A depth camera rides beside a robot's gripper and looks at the fingertips. It stands on a sheet-metal shelf, and this part sets its distance from that shelf.

- Datum: the middle of the shelf's upper face; x runs along the camera.
- The shelf is 64 mm long in x and 16 mm deep, with two 3.4 mm holes at x = ±22.5.
- The camera's back, 90 x 25 mm, must lie parallel to the shelf and 12 mm from it. It has two M3 threads at x = ±22.5, 4 mm deep.
- Screws come from below the shelf, through this part, into the camera.
- The camera weighs 72 g and moves with the arm. It must not rock, or its calibration is lost.
- Every gram counts against the arm's payload.
- 80 a year, in an assembly hall.

A distance of 12 mm between two parallel faces is just what flat bar offers. I saw 64 mm lengths of 20 x 12 mm 6061 bar and use the bar's faces as they come, so no face needs milling.

The length matches the shelf. The 20 mm depth covers the shelf's 16 mm and carries most of the camera's 25 mm back, so the camera stands on a broad face and cannot rock. Separate spacers would touch it only round its two screws.

Two 3.4 mm holes, 45 mm apart, let the M3 screws pass and clamp shelf, block and camera in one stack. Nothing on the robot screws into the block itself, so it has no threads.

A solid block would weigh 64 x 20 x 12 mm³ x 2.7 g/cm³ = 41 g. That is more than half of the camera's own 72 g, too heavy for an arm on which every gram counts. So a window of 34 x 14 mm, with 4 mm corner radii, is milled through its 12 mm height midway between the screws. That takes out 15 g and leaves 26 g. The long sides keep 3 mm walls, and each screw keeps a land 15 mm long and the full 20 mm deep, so the camera still cannot rock. It is tumbled to break the edges.

The model, in build123d:

```python
"""Camera block. The origin is the middle of the gripper's mounting face; the brief's datum, the middle of the shelf's upper face, lies at (0, 60, 90)."""

from build123d import *

BRACKET_Z = 90
BLOCK_W = 64
BLOCK_H = 12
CAMERA_Y = 60
CAMERA_SCREWS = 45
BLOCK_D = 20
BLOCK_WINDOW = (34, 14, 4)  # along x, along y, corner radius; it saves 15 g
THREADS = {2.5: (0.45, 2.7, 4.5), 3: (0.5, 3.4, 5.5), 4: (0.7, 4.5, 7), 5: (0.8, 5.5, 8.5), 6: (1, 6.6, 10), 8: (1.25, 9, 13), 10: (1.5, 11, 16), 12: (1.75, 13.5, 18)}
UP, DOWN = (Align.CENTER, Align.CENTER, Align.MIN), (Align.CENTER, Align.CENTER, Align.MAX)


FLIP = Rot(180, 0, 0)


def drill(places, d, depth):
    """Holes that go down from each place."""
    with Locations(*places):
        Cylinder(d / 2, depth, align=DOWN, mode=Mode.SUBTRACT)


camera_screws = lambda z: [Pos(s * CAMERA_SCREWS / 2, CAMERA_Y, z) * FLIP for s in (-1, 1)]

with BuildPart() as block:
    with Locations((0, CAMERA_Y, BRACKET_Z)):
        Box(BLOCK_W, BLOCK_D, BLOCK_H, align=UP)
    with BuildSketch(Plane.XY.offset(BRACKET_Z)):
        with Locations((0, CAMERA_Y)):
            RectangleRounded(*BLOCK_WINDOW)
    extrude(amount=BLOCK_H, mode=Mode.SUBTRACT)
    drill(camera_screws(BRACKET_Z), THREADS[3][1], BLOCK_H)

result = block.part
```
